Needed: 300,000 a year of the contact that grips a fuse's lower cap and leads its current to a wire clamp.

Heights are from the middle of the contact's root between its two sides, depths forward from its rear face.

- The cap is 10.3 ±0.1 mm across and leans 15° forward. It arrives end first from above, and its end rests at height −4.4 mm with its axis at depth 9.6 mm.
- It should be free again after a short upward movement.
- Each side presses the cap with at least 4 N. A steel wire clip outside helps, at height −1.3 mm and up to depth 11 mm.
- The chamber is 14.5 mm wide.
- Slots 1.2 mm wide hold the ends at +6 mm and −17 mm.
- The wire clamp is 4.2 mm to one side at −11.7 mm, with a 5.2 mm window, and presses on the rear face with 2,000 N.
- Continuous current is 32 A in 40 °C air.

Because the cap comes in end first, the jaws slope 18° down toward its end. They hold only about the last 4 mm of the cap, so a short lift frees it. Their upper edges carry 1.5 mm leads flared at 25°, which spread the jaws as the cap arrives.

The contact is stamped in one piece from 1 mm half-hard electrolytic copper and silver plated, which avoids a joint in the current path. Across the slope each jaw is 4.8 mm wide: 32 / 9.5 = 3.4 A/mm².

The jaws stand only 11.8 mm high, so they are stiff, and small changes in cap or forming alter the force strongly. The model shows the jaws as they sit on the cap, 10.3 mm apart; made to that gap, the copper itself would not press a 10.3 mm cap. Each jaw is therefore formed 0.5° closer than drawn, which is about 0.08 mm at the cap. About 13 N a jaw is expected with the wire clip; the range needs testing.

The tail is 4.8 mm wide to pass through the clamp, with three coined grooves 0.2 mm deep to grip the wire. Between clamp and jaws the bar is at least 8.7 mm wide.

The model, in FreeCAD:

```python
"""Lower contact. Its jaws slope down to the cap's end and are flared at their upper edges, where the cap comes in end first.

It lies on its rear face: heights run along Y, depths along Z. The jaws are drawn as they sit on the cap, not as formed.
"""

import FreeCAD as App
import Part
from FreeCAD import Vector
from math import cos, radians, sin, tan

PITCH = 17.5
PLAY = 0.25
SIDE = PITCH / 2
SCREW_X = -4.2
SCREW_Z = 31.6
TAIL_W = 4.8
TAIL_END = 36.9
STRIP = 1
CAGE_L = 8
GRIP_L = 3
GRIP_W = 0.5
GRIPS = (SCREW_Z - 2.2, SCREW_Z, SCREW_Z + 2.2)
BAY_Z = (SCREW_Z - (CAGE_L + PLAY) / 2, SCREW_Z + (CAGE_L + PLAY) / 2)
CAP_D = 10.3
LOWER_JAW = -19.9
LOWER_JAW_L = 11.8
JAW_W = 5
JAW_R = 0.8
JAW_FLARE = 25
JAW_SLOPE = 18
LEAD_W = 4
LEAD_L = 1.5
TOE = 3.5
JAW_X, JAW_ROOT, BAR_X = (CAP_D + STRIP) / 2, STRIP + JAW_R, CAP_D / 2 - JAW_R
JAW_FREE = 0.5  # degrees that each jaw of half-hard strip is formed closer than it is drawn


def step(start, length, angle):
    """The point at a distance from start, leaning from the second axis toward the first."""
    return start[0] + length * sin(radians(angle)), start[1] + length * cos(radians(angle))


def strip_section(points, thickness, radius):
    """Bent strip along a middle line, with that inside radius."""
    points = [Vector(x, y, 0) for x, y in points]
    ways = [(b - a).normalize() for a, b in zip(points, points[1:])]
    normals = [Vector(-way.y, way.x, 0) for way in ways]
    middle = radius + thickness / 2
    sides, starts, ends = [], [], []
    for offset in (-thickness / 2, thickness / 2):
        side = []
        start = points[0] + normals[0] * offset
        starts.append(start)
        for i, corner in enumerate(points[1:-1]):
            half = ways[i].getAngle(ways[i + 1]) / 2
            setback = middle * tan(half)
            inward = (ways[i + 1] - ways[i]).normalize()
            across = (normals[i] + normals[i + 1]).normalize()
            a = corner - ways[i] * setback + normals[i] * offset
            m = corner + inward * (middle / cos(half) - middle) + across * offset
            b = corner + ways[i + 1] * setback + normals[i + 1] * offset
            side += [Part.LineSegment(start, a).toShape(), Part.Arc(a, m, b).toShape()]
            start = b
        end = points[-1] + normals[-1] * offset
        side.append(Part.LineSegment(start, end).toShape())
        ends.append(end)
        sides.append(side)
    first_end = Part.LineSegment(starts[1], starts[0]).toShape()
    last_end = Part.LineSegment(ends[0], ends[1]).toShape()
    return Part.Face(Part.Wire(sides[0] + [last_end] + sides[1][::-1] + [first_end]))


LOWER_LINE = [(JAW_X, STRIP / 2), (JAW_X, LOWER_JAW_L)]
LEAD_LINE = [(JAW_X, -1), (JAW_X, 0.35), step((JAW_X, 0.35), LEAD_L, JAW_FLARE)]
JAW_DROP = (LOWER_JAW_L - JAW_ROOT) * tan(radians(JAW_SLOPE))


def bar_outline(jaw):
    """The flat part of a contact, from its toe to its tail's end, about the jaws' root; it is narrow only inside the wire clamp."""
    way, edge = 1 if jaw > 0 else -1, JAW_W / 2
    neck, end = BAY_Z[0] - 0.15 - abs(jaw), TAIL_END - abs(jaw)
    x0, x1, toe = SCREW_X - TAIL_W / 2, SCREW_X + TAIL_W / 2, SCREW_X + 0.1
    points = [(toe, -edge - TOE), (BAR_X, -edge - TOE), (BAR_X, neck), (x1, neck), (x1, end), (x0, end),
              (x0, edge + STRIP), (-BAR_X, edge + STRIP), (-BAR_X, -edge), (toe, -edge)]
    return [Vector(x, way * y, 0) for x, y in points]


def contact_bar(jaw):
    points = bar_outline(jaw)
    bar = Part.Face(Part.makePolygon(points + points[:1])).extrude(Vector(0, 0, STRIP))
    grooves = [Part.makeBox(GRIP_L, GRIP_W, 0.4, Vector(x - GRIP_L / 2, y - GRIP_W / 2, -0.2))
               for x, y in grip_places(jaw)]
    return bar.cut(grooves)


def grip_places(jaw):
    """Coined grooves in the tail grip the wire."""
    return [(SCREW_X, (z if jaw > 0 else -z) - jaw) for z in GRIPS]


def jaws_section(line):
    return strip_section([(-x, z) for x, z in line[::-1]] + line, STRIP, JAW_R)


edge = JAW_W / 2
reach = JAW_W + JAW_DROP
section = jaws_section(LOWER_LINE).rotated(Vector(0, 0, 0), Vector(1, 0, 0), 90)
jaws = section.translated(Vector(0, -reach, 0)).extrude(Vector(0, 2 * reach, 0))

outline = [(-edge, 0), (edge, 0), (edge, JAW_ROOT), (edge - JAW_DROP, LOWER_JAW_L),
           (-edge - JAW_DROP, LOWER_JAW_L), (-edge, JAW_ROOT), (-edge, 0)]
profile = Part.Face(Part.makePolygon([Vector(-SIDE, y, z) for y, z in outline]))
jaws = jaws.common(profile.extrude(Vector(2 * SIDE, 0, 0)))

leads = []
for line in (LEAD_LINE, [(-x, y) for x, y in LEAD_LINE]):
    lead = strip_section(line, STRIP, JAW_R).extrude(Vector(0, 0, -LEAD_W))
    lead.Placement = App.Placement(Vector(0, edge - JAW_DROP, LOWER_JAW_L),
                                   App.Rotation(Vector(1, 0, 0), JAW_SLOPE))
    leads.append(lead)

result = jaws.multiFuse(leads + [contact_bar(LOWER_JAW)]).removeSplitter()
Part.show(result)
```
